Inside our cleaning robot the left drive wheel swings on an arm in an open bay. We need the part that closes this bay from above. Datum: floor and body centre, x outward, y rearward.

The chassis ends at z 32.5, with pilots for 2.9 screws at (102.5, -63), (75.2, -18), (133, 25). The arm pivots at y -40, z 32.5, on a sleeve of 28.4 ending at x 84 and a trunnion of 8 at x 106 to 109; the chassis holds their lower halves. The arm lies between x 84 and 106. Its wheel end has a radius of 20.3 round the axle at y 10 and needs its upper stop here; from there it can drop by 26°. The tyre is 65 across, x 107 to 123.

A lug on the arm, at x 84 to 86.5, rises to a spring of 8 at z 60, which pulls with 11 N towards y 29. A microswitch, 13.3 x 5.3, looks down at the arm, its plunger at (94, -40) and its middle 1.5 further back, seat z 50.5. The wheel pushes up with 14 N. Deck above: z 71.6. Outside the bay stands the chassis' nose wall, 131.5 from the body's centre at z 32.5. Dust must stay in the bay.

The housing is bearing cap, stop, spring anchor and dust cover at once, which only a moulding does cheaply. I use ABS with walls of 2.6 mm.

It has two rooms. The one over the arm has its flat roof at z 52.8, exactly the arm's radius above the axle. The arm thus stops right above its axle. The spring balances 6 of the 14 N, so about 8 N go into the roof and the rest into the pivot's seats, and from there on to three screwed feet. The wheel stands 20 mm outside the roof's middle, so the outer edge takes most. The other room is an arch with nearly 2 mm over the tyre and outside it, but only 1.2 mm at its inner face. A square lower front corner on the arch, at (127.6, -31.6), comes within 0.04 mm of the chassis' nose wall, which is less than two mouldings can keep. This corner therefore has a bevel of 2 mm, which leaves 0.5 mm. Half-round seats close the two pivot bearings.

A slot under 4 mm wide lets the lug swing; a little dust can pass there. Behind it stands the spring's anchor, 2.5 x 7 mm with the 7 along the pull: 11 N × 9 mm gives about 5 MPa at its root. A slide forms its eye. When the arm drops fully, the spring's front end sinks to z 58, where its coil runs 0.6 mm into a plain roof. A groove under the spring therefore reaches from the slot to y 20, and from the roof's inner edge to x 90. Its floor slopes like the dropped spring and stays 0.4 mm below the coil; where it is deepest, at 1 mm, 1.6 mm of wall remain. The switch sits in a shallow tray on the roof, and only a 2.6 mm hole for its plunger opens into the bay.

The part in CadQuery (millimetres):

```python
"""Left wheel housing."""

import math
import cadquery as cq

WALL = 2.5
DRAFT = 1
STEEP = 0.6  # draft of deep walls
PIN_DRAFT = 0.55  # of core pins and ribs
FAR = 170  # beyond the body
SIDE = "YZ"  # sketches in y and z, heights along x
CLEAR = 3.4
BOSS = 6.4
HEIGHT = 80
ARM_X, PIVOT_Y = 84, -40
WHEEL_D = 65
AXLE_Z = WHEEL_D / 2
WHEEL_STAGES = [(0.5, 12, 44), (0.5, 12, 48), (0.7, 12, 48)]  # module, teeth of pinion and wheel
ARM_L = sum(m * (a + b) / 2 for m, a, b in WHEEL_STAGES)
AXLE_Y = PIVOT_Y + ARM_L
CASE_R = (14.2, 20.3)
TRUNNION_D = 8
LUG_AT = (-3, 27.5)
ANCHOR_Y, SPRING_EYE_D = 29, 2.6
BAY_X = (83.5, 106.3, 125)  # inner faces of a wheel's bay: beside the arm, and outside the wheel
HOOD_Z = AXLE_Z + CASE_R[1]
HOOD_SCREWS = [(102.5, -63), (75.2, -18), (133, 25)]
DROP_AT, DROP_Z = (94, PIVOT_Y), AXLE_Z + 18  # the drop switch's plunger, and its seat
HOOD_T = 2.6


def hood_feet(width):
    """From the housing's screws to the wall of the bay."""
    step = 3.6 - width / 4
    feet = cq.Workplane("XY")
    for (x, y), (dx, dy) in zip(HOOD_SCREWS, ((0, 1), (1, 0), (-1, 0))):
        foot = (
            cq.Workplane("XY", origin=(x + step * dx, y + step * dy, AXLE_Z))
            .slot2D(width + 2 * step, width, 90 * dy)
            .extrude(WALL)
        )
        feet = feet.add(foot)
    return feet.combine()


def hood_room(grow):
    inner, middle, outer = BAY_X
    front, rear = PIVOT_Y - CASE_R[0] - 1.2, AXLE_Y + 23

    profile = cq.Wire.makePolygon([
        cq.Vector(0, front - 0.3, AXLE_Z - 10),
        cq.Vector(0, rear + 0.3, AXLE_Z - 10),
        cq.Vector(0, rear - 0.5, HOOD_Z),
        cq.Vector(0, -8, HOOD_Z),
        cq.Vector(0, front + 0.4, AXLE_Z + 16),
    ], close=True)
    for y, z, radius in ((rear - 0.5, HOOD_Z, 14), (-8, HOOD_Z, 40), (front + 0.4, AXLE_Z + 16, 13)):
        corner = cq.selectors.NearestToPointSelector((0, y, z)).filter(profile.Vertices())
        profile = profile.fillet2D(radius, corner)
    over_arm = cq.Workplane(SIDE).add(profile).toPending()
    if grow:
        over_arm = over_arm.offset2D(grow)
    over_arm = over_arm.extrude(FAR)

    over_wheel = (
        cq.Workplane(SIDE, origin=(0, AXLE_Y - 2, AXLE_Z - 0.7))
        .slot2D(74 + 2 * grow, 70 + 2 * grow)
        .extrude(FAR)
    )

    halves = []
    for outline, x0, x1 in ((over_arm, inner, middle), (over_wheel, middle - 0.8, outer)):
        half = (
            cq.Workplane("XY", origin=((x0 + x1) / 2, 0, AXLE_Z))
            .rect(x1 - x0 + 2 * grow, 2 * FAR)
            .extrude(HEIGHT - AXLE_Z, taper=STEEP)
            .intersect(outline)
        )
        halves.append(half)
    return halves[0].union(halves[1])


def hood_slots():
    """The way through the roof for the spring's lug."""
    x0, x1 = BAY_X[0] + 0.1, ARM_X + WALL + 0.7
    y0, y1 = PIVOT_Y - 9.5, PIVOT_Y + 15
    depth = HEIGHT - (AXLE_Z + 10)
    spread = 2 * depth * math.tan(math.radians(STEEP))
    return (
        cq.Workplane("XY", origin=((x0 + x1) / 2, (y0 + y1) / 2, HEIGHT))
        .rect(x1 - x0 + spread, y1 - y0 + spread)
        .extrude(-depth, taper=STEEP)
    )


hood = (
    hood_room(HOOD_T)
    .union(hood_feet(BOSS + 0.6))
    .union(  # anchor of the spring
        cq.Workplane("XY", origin=(ARM_X + WALL / 2, ANCHOR_Y, AXLE_Z + 10))
        .rect(WALL, 7)
        .extrude(LUG_AT[1] + 3.5 - 10, taper=STEEP)
    )
    .cut(hood_room(0))
)

# Seat of the drop switch
switch_x, switch_y = DROP_AT[0], DROP_AT[1] + 1.5
hood = (
    hood
    .union(
        cq.Workplane("XY", origin=(switch_x, switch_y, DROP_Z + 1))
        .rect(9.2, 17.2)
        .extrude(3, taper=DRAFT)
    )
    .union(
        cq.Workplane("XY", origin=(switch_x, switch_y, DROP_Z - 1.2))
        .rect(9.2, 17.2)
        .extrude(2.2)
    )
    .cut(
        cq.Workplane("XY", origin=(switch_x, switch_y, DROP_Z + 4))
        .rect(5.55, 13.55)
        .extrude(-4, taper=PIN_DRAFT)
    )
    .cut(cq.Workplane("XY", origin=(*DROP_AT, DROP_Z - 3)).circle(2.6 / 2).extrude(3))
)

# Spring's slot, bearings of the arm, spring's eye and screw holes
hood = (
    hood
    .cut(hood_slots())
    .cut(
        cq.Workplane(SIDE, origin=(BAY_X[0] - 3, PIVOT_Y, AXLE_Z))
        .circle(CASE_R[0] + 0.15)
        .extrude(4)
    )
    .cut(
        cq.Workplane(SIDE, origin=(BAY_X[1] - 1, PIVOT_Y, AXLE_Z))
        .circle((TRUNNION_D + 0.2) / 2)
        .extrude(4)
    )
    .cut(
        cq.Workplane(SIDE, origin=(ARM_X - 1, ANCHOR_Y, AXLE_Z + LUG_AT[1]))
        .circle(SPRING_EYE_D / 2)
        .extrude(5)
    )
    .cut(
        cq.Workplane("XY", origin=(0, 0, AXLE_Z))
        .pushPoints(HOOD_SCREWS)
        .circle(CLEAR / 2)
        .extrude(WALL)
    )
)

# Groove in the roof, which slopes like the spring at full drop and clears its coil by 0.4
spring_x, roof = ARM_X + WALL / 2, HOOD_Z + HOOD_T
hood = hood.cut(
    cq.Workplane(SIDE, origin=(spring_x - 5, 0, 0))
    .polyline([(-29.5, roof - 1.85), (22, roof), (22, roof + 5), (-29.5, roof + 5)])
    .close()
    .extrude(10)
)

# Bevel of 2 on the arch's front corner, beside the chassis' nose wall
corner_x, corner_y = BAY_X[2] + HOOD_T, AXLE_Y - 39 - HOOD_T
hood = hood.cut(
    cq.Workplane("XY", origin=(0, 0, AXLE_Z - 1))
    .polyline([(corner_x - 3, corner_y - 1), (corner_x + 1, corner_y - 1), (corner_x + 1, corner_y + 3)])
    .close()
    .extrude(HEIGHT - AXLE_Z + 1)
)

result = hood
```
